The electronics housing of a seafloor lander, a Ø180 mm titanium tube of about 33 kg, lies in two plastic saddles and needs a strap over each to hold it down. The saddle's flat top lies 50 mm below the tube's axis and has M8 threads 125 mm to either side of it. The saddles stand 150 mm to one side of the tube's middle and 200 mm to the other. Lifts from a moving ship double the weight, and the strap nearer the middle takes 200/350 of it, so each must hold 370 N upward; it then stands in sea water for a year, has to come off whenever the housing is opened, and four are needed a year.

Stainless 316 lies close enough to titanium in the galvanic series and can be formed from a flat strip: laser-cut, bent and rolled, with no tooling of its own. In sea water it can corrode in crevices, here on the tube and under the screw heads, so look there after each year's stay and replace a pitted strap.

The strap is 50 mm wide and 3 mm thick. It follows the upper half of the tube, drops straight down both sides and turns out into feet with Ø9 mm holes 250 mm apart.

The feet lie 48 mm below the axis, 2 mm above the saddle. With that gap the M8 screws draw the strap tight on the tube; without it they would only clamp the feet to the saddle.

The corner above each foot is the weak section. Half the load, 185 N, acts at the screw, 33.5 mm out from the strap's upright leg: 6.2 N m over 50 × 3²/6 = 75 mm³ is 83 MPa from the load alone, about two fifths of the 205 MPa yield. Closing the 2 mm gap bends it harder. With the leg held at the tube's axis, 46.5 mm up, that takes 2 × 193,000 × 112.5 / (33.5² × (33.5/3 + 46.5)) = 670 N at each screw, or 300 MPa; the arc above gives a little and lowers this. So the strap can take a small set when it is first tightened. At yield it still pulls 205 × 75 / 33.5 = 460 N a side, well over the load's 185 N. Replace a strap whose feet meet the saddle before it grips the tube. The corner is bent to a 4 mm inside radius. Tumbling takes off the edges that would scratch the tube.

The model, in CadQuery:

```python
"""Large band: x lies across the tube, z along it, and y rises from the saddle's underside, 115 mm below the tube's axis."""

import cadquery as cq

CLEAR = {3: 3.4, 4: 4.5, 5: 5.5, 6: 6.6, 8: 9, 12: 13.5, 16: 17.5}

d = 180  # instrument
pitch = 250  # the band's screws
centre = 115  # base to axis
width = 50  # along the axis
SADDLE_H = 65
SADDLE_EDGE = 18
BAND_T = 3
BAND_R = 4
BAND_GAP = 2
BAND_TOP = SADDLE_H + BAND_GAP + BAND_T

r, foot, end = d / 2, SADDLE_H + BAND_GAP, pitch / 2 + SADDLE_EDGE
outer = r + BAND_T

strap = (
    cq.Workplane("XY")
    .workplane(offset=-width / 2)
    .moveTo(-end, foot)
    .lineTo(-r, foot)
    .lineTo(-r, centre)
    .threePointArc((0, centre + r), (r, centre))
    .lineTo(r, foot)
    .lineTo(end, foot)
    .lineTo(end, BAND_TOP)
    .lineTo(outer, BAND_TOP)
    .lineTo(outer, centre)
    .threePointArc((0, centre + outer), (-outer, centre))
    .lineTo(-outer, BAND_TOP)
    .lineTo(-end, BAND_TOP)
    .close()
    .extrude(width)
)

for x, y, radius in ((outer, BAND_TOP, BAND_R), (r, foot, BAND_R + BAND_T)):
    strap = (
        strap.edges("|Z")
        .filter(lambda e: abs(abs(e.Center().x) - x) + abs(e.Center().y - y) < 0.01)
        .fillet(radius)
    )

holes = (
    cq.Workplane("XZ", origin=(0, BAND_TOP, 0))
    .pushPoints([(-pitch / 2, 0), (pitch / 2, 0)])
    .circle(CLEAR[8] / 2)
    .extrude(BAND_T)
)

result = strap.cut(holes)
```
